In a tube flaring tool this hollow screw drives a forming cone down through a spring. Heights are from the yoke's top. The yoke's M24 x 1 thread reaches down to -14.5 mm, and a loose washer 3 mm thick and 35.5 mm across lies on top. In mid-position the spring, 19.5 mm across, pushes up against the screw at +6 mm, a 9.95 mm shaft passes through from a 24.9 mm head whose top is at -27.75 mm, and the handle's flat hub rests on the screw at +12.5 mm.

From there the screw must travel 13.25 mm up and 3 mm down. A sprung plunger in the hub, 4.6 mm across and 9 mm off the axis, reaches 3.5 mm below the hub's face. It must drive the screw both ways, but slip out under forward turning once the screw has drawn 2 mm away. Allow for 8 N·m and 1,400 N, and for freeing a jam with a spanner. Annual need is 4,000.

The thread can stay tough, but the plunger wears the top at every release. So I turn the screw from 16MnCr5 and carburise only the flange, including its drive hole.

The sleeve is 31 mm long with a 20 mm bore, 0.25 mm clear of the spring all round. Fully raised, it still has 11 mm of full thread in the yoke. In mid-position it ends 2.75 mm above the shaft's head, so 0.75 mm is left after 2 mm of separation. Its thinnest section, at the 22.5 mm thread relief, has 83 mm², so 1,400 N gives 17 MPa.

The flange is 32 mm across and 6.5 mm thick, with two flats 27 mm apart for a spanner. Its drive hole is 5 mm across and 3.8 mm deep, so the plunger does not touch bottom.

On the forward side a ramp starts 1.5 mm below the top and rises over 20° of turn. After 2 mm of separation the plunger stands just 1.5 mm deep and rides out. The other side is a full wall, for the return.

CAD program (CadQuery, mm):

```python
"""Feed screw. The origin is the flange's underside."""

from math import cos, radians, sin
import cadquery as cq

RIM = 0.8
FEED_D = 24
FLANGE_D = 32
FLANGE_AF = 27
FLANGE_H = 6.5
SCREW_L, SCREW_BORE, RELIEF_D, RELIEF_W = 31, 20, 22.5, 3
DRIVE_R, DRIVE_D, DRIVE_DEPTH = 9, 5, 3.8
RAMP_DEPTH, RAMP_TURN = 1.5, 20  # the ramp rises out of the drive hole over so many degrees
RAMP_END = (DRIVE_R * cos(radians(RAMP_TURN)), -DRIVE_R * sin(radians(RAMP_TURN)))
SHAFT_BORE = 10


def turned(*corners):
    """A solid of revolution about z, from its (radius, height) corners."""
    return cq.Workplane("XZ").polyline(corners).close().revolve(360, (0, 0, 0), (0, 1, 0))


r, flange, neck = FEED_D / 2, FLANGE_D / 2, RELIEF_D / 2
screw = turned(
    (SCREW_BORE / 2, -SCREW_L), (neck, -SCREW_L), (r, r - neck - SCREW_L), (r, -RELIEF_W), (neck, -RELIEF_W), (neck, 0),
    (flange, 0), (flange, FLANGE_H - RIM), (flange - RIM, FLANGE_H), (SHAFT_BORE / 2, FLANGE_H), (SHAFT_BORE / 2, 0), (SCREW_BORE / 2, 0),
).intersect(cq.Workplane("XY").box(2 * FLANGE_D, FLANGE_AF, 3 * SCREW_L))

# Drive hole: the side that is pushed when feeding ends in a ramp; the other is a full wall, for the return
drive_hole = cq.Workplane("XY", origin=(DRIVE_R, 0, FLANGE_H)).circle(DRIVE_D / 2).extrude(-DRIVE_DEPTH)
foot = cq.Vector(DRIVE_R, 0, FLANGE_H - RAMP_DEPTH)
run = cq.Vector(*RAMP_END, 0) - cq.Vector(DRIVE_R, 0, 0)
rise = run + cq.Vector(0, 0, RAMP_DEPTH)
ramp_foot = cq.Face.makeFromWires(cq.Wire.makeCircle(DRIVE_D / 2, foot, cq.Vector(0, 0, 1)))
ramp = cq.Workplane(obj=cq.Solid.extrudeLinear(ramp_foot, rise))
wedge = (
    cq.Workplane(cq.Plane(origin=foot, xDir=run, normal=run.cross(cq.Vector(0, 0, 1))))
    .polyline([(0, 0), (run.Length, RAMP_DEPTH), (0, RAMP_DEPTH)])
    .close()
    .extrude(DRIVE_D / 2, both=True)
)

result = screw.cut(drive_hole).cut(ramp).cut(wedge)
```
